Two coolant hoses, each 8 mm across, run side by side up the outside of a robot's upper arm. At two places something must keep them against the arm.

- At each place two flat bosses, 35 mm across, stand about 8 mm above the arm's skin, 70 mm apart. Each has an M8 thread 13.7 mm deep.
- The hoses pass between the bosses and may slide lengthwise, but must not come out.
- A hose that snags on a workpiece can pull outward with 200 N.
- The arm swings close to people's sleeves and to other cables, so nothing may catch.
- Coolant and chips fall on it.
- Hoses are replaced on site with a hexagon key.
- 2,000 a year.

The bosses already form a channel about as deep as the hoses, so a flat plate across them is enough. It needs no bend and no shaped saddle.

I cut it by laser from 4.76 mm mild steel. If a hose pulls with 200 N in the middle, the bending moment is 200 × 70 / 4 = 3,500 N mm, about 24 MPa across the 38 mm width. The plate therefore stays flat.

Two 9 mm holes, 70 mm apart, take the M8 screws. The plate is 104 mm long, so it lies on almost the whole of both bosses. Its corners have a radius of 16 mm, which leaves the ends nearly round with nothing to catch a sleeve. After deburring it is powder-coated against the coolant.

CAD program (build123d, mm):

```python
"""Hose plate."""

from collections import namedtuple
from build123d import *

AHEAD = (1, 0, 0)
NEAR = (0, -1, 0)
FAR = (0, 1, 0)


def facing(origin, way):
    """The plane through origin that looks along way."""
    return Plane(origin, x_dir=FAR if way[0] else AHEAD, z_dir=way)


ARM_LENGTH = 730
CLEAR = {3: 3.4, 4: 4.5, 5: 5.5, 6: 6.6, 8: 9, 10: 11, 12: 13.5, 14: 15.5, 16: 18}
PLATE = 4.76
Cycloidal = namedtuple("Cycloidal", "od flange front pilot pilot_h output output_z cranks sun planet")
J2_GEAR = Cycloidal(189, 24, 34, 160, 16, 140, 48, 2, 21, 63)
J3_GEAR = Cycloidal(159, 16, 23, 132, 16, 114, 33, 2, 17.5, 52.5)
SEAT_Y = -95
J2_DRUM = [(110, SEAT_Y), (112.5, 0), (108, 208)]  # radius, y
J3_DRUM = [(99, SEAT_Y), (103, 0), (101, 88), (97, 93), (94.5, 205)]
Swing = namedtuple("Swing", "range rim block shift side span lug buffer")
J2_SWING, J3_SWING = Swing((-65, 140), J2_DRUM[0][0], -30, 0, 1, 29, 27.5, 132), Swing((-110, 75), J3_DRUM[0][0], 0, -12, -1, 38, 13, 114)
Hub = namedtuple("Hub", "z gear recess floor tip bar plate swing")
HUBS = [Hub(0, J2_GEAR, 94, -165, (-38, 86), (-38, -184, 124), (-44, -202, 160), J2_SWING),
        Hub(ARM_LENGTH, J3_GEAR, 74, -144, (-20, 622), (-34, -171, 586), (-44, -191, 543), J3_SWING)]
HOSE_PLATE = (104, 38)
Screws = namedtuple("Screws", "size length grip face spots kind", defaults=["ISO4762"])
HOSE_SCREWS = [Screws(8, 16, PLATE, facing(hub.plate, NEAR), [(-35, 0), (35, 0)], "ISO7380") for hub in HUBS]


def holes(spots, d):
    with Locations(*spots):
        Circle(d / 2, mode=Mode.SUBTRACT)


with BuildPart() as plate:
    with BuildSketch():
        RectangleRounded(*HOSE_PLATE, 16)
        holes(HOSE_SCREWS[0].spots, CLEAR[HOSE_SCREWS[0].size])
    extrude(amount=PLATE)

result = plate.part
```
